A 500 A moulded-case breaker is screwed to an earthed steel mount in a transformer's 400 V compartment. Design the layer between them. Positions are from the breaker's centre.
- It must insulate the breaker's whole back from the steel and reach at least 5 mm past the case on every side. The case is 140 mm wide and 255 mm high.
- It also sets the breaker's level. The terminals, 37 mm above the breaker's base, must be flush with posts 40 mm high on the same mount.
- Four M5 screws pass through at ±22.5 mm across and ±90 mm up and down, and keep it squeezed.
- Nearby posts leave 110 mm free to the left, 160 mm to the right and 210 mm below.
- Surroundings: an outdoor cabinet at -45 to +40 °C with condensation, plus the breaker's own heat.
- One per transformer, 300 a year.

Posts of 40 mm and terminals at 37 mm leave a step of 3 mm. If it stayed, tightening the rigid busbars would strain the terminals. A sheet 3 mm thick removes the step and insulates as well.

The thickness has to last under screw pressure, warmth and damp. G10, a glass-epoxy laminate, takes up little water and hardly creeps, so the terminals stay level and the screws tight. It comes as flat sheet, and at 300 a year routing the outline and drilling four holes needs no tool of its own.

The sheet is 170 x 270 mm. It passes the case by 15 mm at each side and by 7.5 mm above and below, where the terminals are. A path from a terminal down the case to the steel must go round that edge. The nearest post is still 25 mm away. The holes are 5.5 mm for the M5 screws, and the corners have a radius of 4 mm.

CAD program (FreeCAD, mm):

```python
"""Breaker shield."""

import FreeCAD as App
import Part
from FreeCAD import Vector

SIDES = (-1, 1)
CLEAR = {4: 4.5, 5: 5.5, 6: 6.6, 8: 9, 10: 11, 12: 13.5, 16: 18, 20: 21}
POLE_PITCH = 45
BREAKER_HOLES = 180
TERMINAL_H = 37
BREAKER_SHIELD = (170, 270)
POST_H = 40
BREAKER_SCREWS = [(a * POLE_PITCH / 2, b * BREAKER_HOLES / 2) for a in SIDES for b in SIDES]


def slab(w, h, t, r=0, holes=()):
    """An oblong plate about the z axis, with corners of radius r."""
    piece = Part.makeBox(w, h, t, Vector(-w / 2, -h / 2, 0))
    if r:
        upright = [e for e in piece.Edges if e.BoundBox.ZLength > t / 2]
        piece = piece.makeFillet(r, upright)
    for x, y, d in holes:
        piece = piece.cut(Part.makeCylinder(d / 2, t + 2, Vector(x, y, -1)))
    return piece


result = slab(*BREAKER_SHIELD, POST_H - TERMINAL_H, 4, [(x, y, CLEAR[5]) for x, y in BREAKER_SCREWS])
Part.show(result)
```
